The outermost propeller motor on our drone sits at the wing tip and needs a smooth cover. This is the upper front half on the port wing, and turned over it is the lower one on the starboard wing; it meets its mirror image on the level plane through the propeller axis.

Use that axis and the front face of the motor's mounting plate as datum. The plate and motor flange are 156 mm across, and the motor must come out forwards with the cover in place. The spinner, 164 mm across, ends 54 mm ahead of the datum. A tail cone, 151 mm in diameter at the joint, takes over 259 mm behind it. The wing ends 29 mm inboard of the axis. It is 70 mm thick there, and its nose lies 69 mm behind the datum. Warm air comes through the plate, and this half needs at least 1,550 mm² of outlet. It carries air loads only, in sun and salt spray. 48 a year.

The cover is a thin round shell with a wing-shaped bite out of one side. At 48 a year a mould for that shape would not pay, so it is printed in PA12 powder, which needs no supports inside. A 2 mm wall is enough for air loads. The cover is painted, since the sun makes bare PA12 brittle.

It starts 51 mm ahead of the datum, 3 mm behind the spinner, at 165 mm diameter. The opening is about 161 mm inside, so the 156 mm motor flange slides out forwards. The body swells to about 168 mm, then narrows to 151 mm at the tail cone.

Four slots let the warm air out. Each is 10 mm wide and 50 mm long, and together they give about 1,900 mm². They run from 19 to 69 mm behind the datum, so they start behind the mounting plate and end where the wing's nose begins.

The cut for the wing follows its skin with 0.05 mm for glue, and the half is bonded there. That edge is only 2 mm wide and about 190 mm long, and alone it would peel: a suction of 1 kPa, as at 40 m/s, lifts the half with about 50 N, 75 mm from the edge, and asks some 30 MPa of the glue. So the level edges must be glued to the mirror image as well, and the rear edge to the tail cone, which closes the shell into a ring round the wing.

The part in build123d (millimetres):

```python
"""Left tip pod half, in the wing's frame: x runs outboard, y aft and z up. The propeller axis lies at x = 2954, z = 0, and the front face of the motor's mounting plate at y = -159."""

import functools
import math
from build123d import *

UP = (0, 0, 1)
PORT = (1, 0, 0)
BOND = 0.1  # glue line under the skins
SKIN_TOLERANCE = 0.06  # to which the large fair surfaces are modelled
PRINT_WALL = 2
WING_ROWS = [(510, -260, 320, 122), (2925, -90, 320, 70)]  # span, nose, tail, thickness
NACELLES = {"inner": (2113, -20), "outer": (2954, 0)}  # span and height in the wing's frame
NACELLE_VENTS = ((-40, -20, 20, 40), -135, -95, 10)
NACELLE_ROWS = {"inner": [(82.5, -210), (84, -170), (84, -120), (74, -50), (52, 30), (20, 100)],
                "outer": [(82.5, -210), (84, -170), (84, -110), (83, 0), (72, 160), (50, 310), (28, 405), (8, 420)]}  # radius, y
NACELLE_SEAM = 100


def steps(a, b, count):
    return [a + (b - a) * k / count for k in range(count + 1)]


def slab(x0=-4000, x1=4000, y0=-4000, y1=4000, z0=-4000, z1=4000):
    return Solid.make_box(x1 - x0, y1 - y0, z1 - z0, Plane((x0, y0, z0)))


def blend(rows, u):
    """The row at u, from 0 to 1, of the fair curve that starts and ends on the outer rows and is led by the others."""
    rows = [[2 * a - b for a, b in zip(rows[0], rows[1])], *rows, [2 * a - b for a, b in zip(rows[-1], rows[-2])]]
    k = min(max(int(u * (len(rows) - 3)), 0), len(rows) - 4)
    t = u * (len(rows) - 3) - k
    shares = ((1 - t) ** 3, 3 * t ** 3 - 6 * t * t + 4, -3 * t ** 3 + 3 * t * t + 3 * t + 1, t ** 3)
    return [sum(s * v for s, v in zip(shares, column)) / 6 for column in zip(*rows[k:k + 4])]


def foil(v):
    """Height of the NACA four-digit section, as a share of its thickness, at v * v of the chord."""
    return 5 * (0.2969 * v - 0.126 * v ** 2 - 0.3516 * v ** 4 + 0.2843 * v ** 6 - 0.1015 * v ** 8)


def aerofoil(rows, whole=True):
    """A straight-tapered surface between two rows (span, nose, tail, thickness). v runs from -1 at the tail over the top to 0 at the nose, and on underneath."""
    def point(u, v):
        span, nose, tail, thickness = (a + (b - a) * u for a, b in zip(*rows))
        aft = v * v if whole or v < 0 else -v * v / 10  # a half flares below its parting plane, so that it leaves the tool
        return Vector(span, nose + (tail - nose) * aft, thickness * foil(abs(v)) * (1 if v < 0 else -1))
    return point


def inward(point, u, v, wall, e=1e-4):
    return point(u, v) - (point(u, v + e) - point(u, v - e)).cross(point(u + e, v) - point(u - e, v)).normalized() * wall


def hull(point, us, vs, axis, wall=0.0, closed=True):
    """A smooth solid through the sections point(u, v), which follow each other along axis. With wall: the room inside a skin of that even thickness."""
    rings, axis, marks = [[inward(point, u, v, wall) for v in vs] for u in us], Vector(axis), steps(0, 1, len(vs) - 1)
    for k in (0, -1):
        level = sum(p.dot(axis) for p in rings[k]) / len(vs)
        rings[k] = [p + axis * (level - p.dot(axis)) for p in rings[k]]
    if closed:
        return Solid.make_loft([Wire([Edge.make_spline(r[:-1], periodic=True, parameters=marks)]) for r in rings])
    return Solid.make_loft([Wire([Edge.make_spline(r, parameters=marks), Edge.make_line(r[-1], r[0])]) for r in rings])


def meridian(rows, u, wall=0.0, e=1e-4):
    """Radius and height of a round body at u, or of the room inside its wall."""
    (r, z), (r0, z0), (r1, z1) = blend(rows, u), blend(rows, u - e), blend(rows, u + e)
    inside = math.copysign(wall, rows[-1][1] - rows[0][1]) / math.hypot(r1 - r0, z1 - z0)
    return r - (z1 - z0) * inside, z + (r1 - r0) * inside


def lofted(rows, wall=0.0, first=0.0, last=1.0):
    """A round body about z, led by rows (radius, z) and lofted through rings; with wall, the room inside it."""
    def point(u, v):
        r, z = meridian(rows, u, wall)
        return Vector(r * math.sin(2 * math.pi * v), r * math.cos(2 * math.pi * v), z)
    return hull(point, steps(first, last, 4 * len(rows)), steps(0.25, 1.25, 24), UP)


def fair(part):
    for corner in part.vertices():
        corner.wrapped.TShape().UpdateTolerance(SKIN_TOLERANCE)
    return part


def shell_of(outside, room, *cuts, within=None):
    """A skin: the outer body, inside a box if it is one panel of several, less the room and the openings."""
    with BuildPart() as skin:
        add(outside)
        if within:
            add(within, mode=Mode.INTERSECT)
        for cut in (room, *cuts):
            add(cut, mode=Mode.SUBTRACT)
    return fair(skin.part)


def slot(start, end, width):
    a, b = Vector(*start), Vector(*end)
    side, tip = (b - a).normalized().cross(Vector(UP)) * (width / 2), (b - a).normalized() * (width / 2)
    return Face(Wire([Edge.make_line(a + side, b + side), Edge.make_three_point_arc(b + side, b + tip, b - side), Edge.make_line(b - side, a - side), Edge.make_three_point_arc(a - side, a - tip, a + side)]))


def prism(face, plane, length=2000):
    return Solid.extrude(plane * face, plane.z_dir * length)


ALONG_Y = Rot(-90, 0, 0)


@functools.cache
def wing_body(wall=0.0):
    return hull(aerofoil(WING_ROWS), (-0.05, 1), steps(-1, 1, 40), PORT, wall, closed=False)


@functools.cache
def nacelle(name):
    span, height = NACELLES[name]
    at, rows = Pos(span, 0, height) * ALONG_Y, NACELLE_ROWS[name]
    across, front, rear, width = NACELLE_VENTS
    outlets = [prism(slot((span + x, front), (span + x, rear), width), Plane.XY.offset(-200)) for x in across]
    return shell_of(at * lofted(rows), at * lofted(rows, PRINT_WALL, -0.02, 0.95), wing_body(-BOND / 2), outlets)


result = shell_of(nacelle('outer'), slab(z1=0), slab(y0=NACELLE_SEAM))
```
